Wheels in a mower's track unit turn on sealed ball bearings on a fixed 25 mm axle. Something must fill the space between each bearing and the side plate. Measured outward from the bearing's outer face:

- bearing: inner ring 25 mm bore, 36.6 mm outside; only this ring may be touched;
- end face of the turning wheel at 2 mm, with a 62 mm bore round the bearing;
- axle end at 10.2 mm;
- side plate, or its 0.9 mm shim, at 10.5 mm. A bolt pulls the plate inward and must clamp the inner ring against the axle's shoulder.

On the idler wheel, a block 6.35 mm thick lies against the side plate. Its concave seat is an arc of 66.2 mm diameter, 46 mm across its ends. It must take the track's pull from the axle through this part, at most 11.3 kN.

The wheels run in mud and grit. 360 a year.

One turned ring does three jobs: it clamps, shields and carries load. I make it from C45 bar, zinc-plated.

Its nose is 34 mm across and 3 mm long, so it presses on the inner ring alone. At 10.5 mm overall it stands 0.3 mm proud of the axle, and the bolt therefore clamps the bearing and not the axle's end.

From 3 mm outward the ring widens to 66 mm. That flange covers the wheel's 62 mm bore and runs 1 mm from its end face, a narrow gap that keeps coarse mud off the bearing's seal.

The flange also fits the idler's concave seat, with a gap of 0.1 mm. At 11.3 kN, on about 4.4 mm of width beside the chamfer, the seat sees 11,300 / (46 × 4.4) = 56 MPa. The bolt is spared this pull.

The part in CadQuery (millimetres):

```python
"""Short collar."""

import cadquery as cq

T1 = 0.91
ROLLER_HALF = 62
BEARING_BORE = 25
BEARING_W = 17
SEAT_DEPTH = 19
COLLAR_D = 66
COLLAR_NOSE = 34
FORK_IN = 71


def collar(plates):
    """Clamps a bearing's inner ring to the axle's shoulder and shields its seal from mud.
    z runs outward from the wheel's middle; the bearing's outer face lies at z = 60."""
    start, shield, reach = ROLLER_HALF - SEAT_DEPTH + BEARING_W, ROLLER_HALF + 1, plates - T1 / 2
    return (
        cq.Workplane("XY", origin=(0, 0, start))
        .circle(COLLAR_NOSE / 2)
        .extrude(shield - start)
        .faces(">Z")
        .workplane()
        .circle(COLLAR_D / 2)
        .extrude(reach - shield)
        .faces(">Z")
        .edges()
        .chamfer(1)
        .faces(">Z")
        .workplane()
        .hole(BEARING_BORE + 0.1)
        .edges("%CIRCLE")
        .edges(cq.selectors.RadiusNthSelector(0))
        .chamfer(0.5)
    )


def make_short_collar():
    return collar(FORK_IN)


result = make_short_collar()
```
